- Sixteen of these hold a satellite's bottom flange down on its round ground stand.
- Heights count from the stand's top face, where the flange rests.
- Flange: 1,036 mm outside diameter. Its upper side is a ramp that rises inward at 15 degrees and reaches 7 mm at 1,010 mm diameter. The ramp later takes a launcher's clamp band and must not be marked or drilled.
- Stand ring: 1,044 mm outside diameter, 20 mm high, with M6 threads pointing inward, 10 mm below the top.
- A wall of 1,000 mm diameter stands inside the flange.
- Load: in a 10-degree lean the satellite pushes sideways with 1.5 kN. Friction takes most of it; allow 400 N upward at one clip.
- 32 a year.

The clip hooks over the flange and is screwed to the stand's edge, so the flange itself stays untouched. Its lip has the ramp's 15-degree slope and rests on the face instead of an edge. It ends at 1,010 mm diameter, 5 mm short of the wall. The leg stands 4 mm clear of the flange's rim.

The section is constant, so it is milled along an aluminium bar and sawn to 25 mm. A year's clips take only 0.9 m, too little to pay for an extrusion die. Each clip then needs one countersunk hole, and tumbling takes off the burrs that could scratch the ramp.

The leg is 6 mm thick. The 400 N act 13.5 mm from its middle, and the ramp's slope adds 400 × tan 15° = 107 N outward, 15.3 mm above the screw: 5,400 + 1,640 = 7,040 N mm. With the countersink's full width taken out, it sees 7,040 / (11.6 × 6² / 6) = 101 MPa, about two fifths of the alloy's yield. The lip is thicker at its root, 10.6 mm.

The part in build123d (millimetres):

```python
"""Flange clip, drawn upside down: z counts down from its top, which sits 13 mm above the stand's top face,
and x inward from the leg's outer face. TOP_RING_Z and SEP_Z are heights above the floor."""

import math
from collections import namedtuple
from build123d import *

TOP_RING_R, TOP_RING_Z = (462, 522), (795, 815)
STAND_AZ = 2
POSTS = 8
CLIP, CLIP_T, CLIP_SPREAD = (23, 33, 25), 6, 5.3  # lip, leg, length
CLIP_R = TOP_RING_R[1] + CLIP_T
SEP_Z = TOP_RING_Z[1]
RAMP = 15
RAMP_T = 7
DOWN = (Align.CENTER, Align.CENTER, Align.MAX)
Holes = namedtuple("Holes", "places d depth tapped pitch reamed sunk", defaults=(False, None, False, 0))  # each goes down its place's -z


def polar(r, az, z=0):
    """Upright, with x pointing away from the spin axis."""
    return Rot(0, 0, az) * Pos(r, 0, z)


def radial(r, az, z):
    """With z pointing away from the spin axis, and y up."""
    return polar(r, az, z) * Rot(0, 90, 0) * Rot(0, 0, 90)


def spaced(count, first=0):
    return [first + 360 * k / count for k in range(count)]


def shifted(places, z):
    return [p * Pos(0, 0, z) for p in places]


CLIP_AZ = [az + side * CLIP_SPREAD for az in spaced(POSTS, STAND_AZ + 22.5) for side in (-1, 1)]
CLIP_SCREWS = [radial(CLIP_R, az, sum(TOP_RING_Z) / 2) for az in CLIP_AZ]


def section(points, plane=Plane.XZ):
    """A polygon; a third number at a corner is its chamfer."""
    outline = []
    for before, (x, y, *cut), after in zip(points[-1:] + points[:-1], points, points[1:] + points[:1]):
        here = Vector(x, y)
        outline += [here + (Vector(*p[:2]) - here).normalized() * cut[0] for p in (before, after)] if cut else [here]
    with BuildSketch(plane) as sketch:
        Polygon(*outline, align=None)
    return sketch.sketch


def drill(*table):
    for holes in table:
        with Locations(*shifted(holes.places, 1)):
            Cylinder(holes.d / 2, holes.depth + 1, align=DOWN, mode=Mode.SUBTRACT)
        if holes.sunk:
            with Locations(*holes.places):
                Cone(0, holes.sunk / 2, holes.sunk / 2, align=DOWN, mode=Mode.SUBTRACT)


SUNK_HEADS = {6: (13.44, 4)}  # ISO 10642: head, key
RAMP_FALL = math.tan(math.radians(RAMP))
CLIP_SECTION = [(0, 0), (CLIP[0], 0), (CLIP[0], CLIP_T), (CLIP_T, CLIP_T + (CLIP[0] - CLIP_T) * RAMP_FALL), (CLIP_T, CLIP[1]), (0, CLIP[1])]  # its lip lies on the flange's ramp
CLIP_HOLE = Holes([Pos(0, 0, SEP_Z + RAMP_T + CLIP_T - CLIP_SCREWS[0].position.Z) * Rot(0, -90, 0)], 6.6, CLIP_T + 1, sunk=SUNK_HEADS[6][0])

with BuildPart() as clip:
    extrude(section(CLIP_SECTION), CLIP[2] / 2, both=True)
    drill(CLIP_HOLE)

result = clip.part
```
